- Front end of a vacuum wand: grips a 300 mm wafer (0.775 mm, 128 g, up to 100 °C) by its back, near the edge.
- Datum: the handle's nose face, 13.5 x 13 mm.
- Handle socket: 6.6 mm bore, 15.5 mm deep, with an 8 mm mouth 4 mm deep. Two 6.5 x 1.5 O-rings sit 6.2 and 9.4 mm deep, in 9 mm grooves.
- Key on the nose: 2.2 mm wide, 1.8 mm high, 1.5 mm proud, centred 5.4 mm below the axis.
- Wafer's edge: at least 55 mm ahead of the datum. Beyond it, 4 mm thick at most, 40 mm wide, 55 mm long.
- Wafers stand at 10 mm pitch; a level one must not droop onto the next.
- At 60 kPa, resist 0.56 N·m of peel; air passage at least 1.5 mm.
- 5 N any way at the contact face.
- Static-dissipative; 3,000 a year.

Stiffness and a 100 °C wafer point to dissipative PEEK with carbon fibre, 8 GPa or more. I mould it, then gun drill the duct, turn the stem and lap the face.

The paddle is 35 x 48 mm and 3.45 mm thick. A 1.4 mm rim seals, and ribs level with it carry the wafer between grooves 0.6 mm deep. The grooves alone, about 700 mm², give 42 N at 60 kPa and 0.97 N·m against peel.

Only the paddle goes between wafers, so the neck is a beam 6.8 to 5.4 mm deep that thins just before it. Flutes from above and hollows under the ramp keep the walls even for moulding.

The 1.6 mm duct is too long for a core pin, so a 3.2 mm core reaches past the stem and leaves a pilot for the drill. The stem's end tapers to 5.6 mm to enter the O-rings, and a 7.97 mm collar at its root takes the bending.

The part in build123d (millimetres):

```python
"""Tip, finished. Set stock above 0 for the tip as moulded, with that much left on its face and stem and its duct not yet drilled."""

from math import radians, tan
from build123d import *

DRAFT, CORE_DRAFT = 1, 0.5
EDGE = 0.8
NOSE_W = 13.5
NOSE_H = 13
SOCKET_D = 6.6
MOUTH_D = 8
STEM_PLAY = 0.03
STEM_D, STEM_L, STEM_END_D, STEM_LEAD = SOCKET_D - STEM_PLAY, 14.7, 5.6, 1.4
STEADY_D, STEADY_L, STEADY_END = MOUTH_D - STEM_PLAY, 3, 3.7  # the stem's root bears the wafer's moment in the socket's mouth
RAMP_END, PADDLE_START, PADDLE_L, PADDLE_W, PADDLE_R, FLARE_R = 18.5, 67, 48, 35, 7, 5
SHOULDER_ANGLE = 25
RAMP_R, NECK_HALF = 10, 1.6
ROOT_DEPTH, HEEL_DEPTH, NECK_END = 5.2, 3.8, 60  # the neck is a deep beam; it runs out before the paddle, which alone enters the carrier
FLUTE_W, FLUTE_X = 2.9, 3.5
FLUTE_FLOOR = 2.4  # thick
FACE_Z, PAD_INSET, RIM, RECESS = 1.85, 0.9, 1.4, 0.6  # the paddle is 3.45 thick, for SEMI 300 mm carriers at 10 mm pitch
RIBS, RIB_PITCH, RIB_W, CHANNEL = 9, 3.2, 1.7, 1.5
DUCT_D, DUCT_CORE_D, DUCT_CORE_END, DUCT_PILOT_END = 1.6, 3.2, 10, 15  # the core ends in an on-size pilot for the gun drill
INLET_D, INLET_FLOOR, INLET_INSET = 2, -0.5, 1.3
INLET_Y = PADDLE_START + PAD_INSET + RIM + INLET_INSET
HOLLOW_W, HOLLOW_X, HOLLOW_END, TIP_WALL = 2.4, 3.9, 16, 1.8  # the ramp is cored from below
KEYWAY_TOP, KEYWAY_END = -4.1, 32  # it runs on, to core the rib under the duct


def lean(length, angle=DRAFT):
    return length * tan(radians(angle))


def across(y):
    """The plane square to the wand at y, facing the tail."""
    return Plane.XZ.offset(-y)


def half_profile(steps, plane=Plane.XZ):
    """The face between an axis and a list of (diameter, place along the axis), to be revolved."""
    with BuildSketch(plane) as profile:
        with BuildLine():
            Polyline((0, steps[0][1]), *[(d / 2, at) for d, at in steps], (0, steps[-1][1]), close=True)
        make_face()
    return profile.sketch


def stem_steps(stock=0):
    """The tip's stem, from its end up to the shoulder at 0."""
    steps = [(STEM_END_D, -STEM_L), (STEM_D, STEM_LEAD - STEM_L), (STEM_D, -STEADY_END), (STEADY_D, -STEADY_L), (STEADY_D, 0)]
    return [(d + 2 * stock, y) for d, y in steps]


stock = 0

top, end, middle = NOSE_H / 2, PADDLE_START + PADDLE_L, PADDLE_START + PADDLE_L / 2
with BuildPart() as tip:
    # Ramp, neck and paddle, from their plan and their side view
    with BuildSketch() as plan:
        shoulder = PADDLE_START + PADDLE_R - lean(PADDLE_R, 45 - SHOULDER_ANGLE / 2)
        side = [(NOSE_W / 2, -1), (NOSE_W / 2, shoulder - lean((PADDLE_W - NOSE_W) / 2, SHOULDER_ANGLE)), (PADDLE_W / 2, shoulder), (PADDLE_W / 2, end)]
        Polygon(*side, *[(-x, y) for x, y in reversed(side)], align=None)
        fillet(plan.vertices().filter_by_position(Axis.Y, PADDLE_START, end), PADDLE_R)
        fillet(plan.vertices().group_by(Axis.Y)[1], FLARE_R)
    extrude(amount=NOSE_H, taper=DRAFT)
    mirror(about=Plane.XY)
    with BuildSketch(Plane.YZ) as side_view:
        Polygon((0, -top), (RAMP_END, -ROOT_DEPTH), (NECK_END, -HEEL_DEPTH), (PADDLE_START, -NECK_HALF), (end + 1, -NECK_HALF),
                (end + 1, NECK_HALF), (RAMP_END, NECK_HALF), (0, top), align=None)
        fillet(side_view.vertices().filter_by_position(Axis.X, 1, end), RAMP_R)
    extrude(amount=PADDLE_W, both=True, mode=Mode.INTERSECT)
    flats = tip.faces().filter_by(lambda f: abs(f.normal_at().Z) > 0.5)
    fillet(flats.edges().filter_by(lambda e: abs(e.center().X) > 1 or e.center().Y > middle), EDGE)
    # Two flutes leave a rib round the duct and a rail at each side
    with BuildPart(mode=Mode.SUBTRACT):
        with BuildSketch(Plane.XY.offset(FACE_Z)), Locations((0, (RAMP_END + PADDLE_START) / 2)), GridLocations(2 * FLUTE_X, 0, 2, 1):
            RectangleRounded(FLUTE_W, PADDLE_START - RAMP_END - EDGE, EDGE)
        extrude(amount=-top, taper=2 * DRAFT)
        extrude(Pos(Z=FLUTE_FLOOR) * side_view.sketch, PADDLE_W, both=True, mode=Mode.INTERSECT)
    # Two hollows and the keyway core the ramp, up to the cross wall that the gate feeds
    with BuildPart(mode=Mode.SUBTRACT):
        with BuildSketch(Plane.XY.offset(-top)), Locations((0, (TIP_WALL + HOLLOW_END) / 2)), GridLocations(2 * HOLLOW_X, 0, 2, 1):
            RectangleRounded(HOLLOW_W, HOLLOW_END - TIP_WALL, EDGE)
        extrude(amount=NOSE_H, taper=DRAFT)
        split(bisect_by=Plane((0, 0, top - TIP_WALL), z_dir=(0, top - NECK_HALF, RAMP_END)), keep=Keep.BOTTOM)
    with BuildSketch(Plane.XY.offset(KEYWAY_TOP)):
        RectangleRounded(HOLLOW_W, 2 * KEYWAY_END, EDGE)
    extrude(amount=-top, taper=-CORE_DRAFT, mode=Mode.SUBTRACT)
    # The wafer lies on a raised rim and on ribs level with it
    with BuildSketch(Plane.XY.offset(NECK_HALF)), Locations((0, middle)):
        pad = RectangleRounded(PADDLE_W - 2 * PAD_INSET, PADDLE_L - 2 * PAD_INSET, PADDLE_R - PAD_INSET)
    extrude(amount=FACE_Z + stock - NECK_HALF)
    with BuildSketch(Plane.XY.offset(FACE_Z - RECESS)):
        offset(pad, -RIM)
        reach = PADDLE_L / 2 - PAD_INSET - RIM - CHANNEL
        for rib in range(-(RIBS // 2), RIBS // 2 + 1):
            corner = CHANNEL if abs(rib) == RIBS // 2 else 0
            inlet = CHANNEL if rib == 0 else 0
            with Locations((rib * RIB_PITCH, middle + inlet / 2)):
                SlotOverall(2 * (reach - corner) - inlet, RIB_W, rotation=90, mode=Mode.SUBTRACT)
    extrude(amount=RECESS + stock, mode=Mode.SUBTRACT)
    # Stem, duct and inlet
    revolve(half_profile(stem_steps(stock), Plane.XY), Axis.Y)
    core = [(DUCT_CORE_D, -STEM_L), (DUCT_CORE_D - 2 * lean(STEM_L + DUCT_CORE_END, CORE_DRAFT), DUCT_CORE_END),
            (DUCT_D, DUCT_CORE_END + 1), (DUCT_D - 2 * lean(DUCT_PILOT_END - DUCT_CORE_END - 1, CORE_DRAFT), DUCT_PILOT_END)]
    revolve(half_profile(core, Plane.XY), Axis.Y, mode=Mode.SUBTRACT)
    with Locations((0, INLET_Y, FACE_Z)):
        Hole(INLET_D / 2, FACE_Z - INLET_FLOOR)
    if not stock:
        with Locations(across(0)):
            Hole(DUCT_D / 2, INLET_Y)

result = tip.part
```
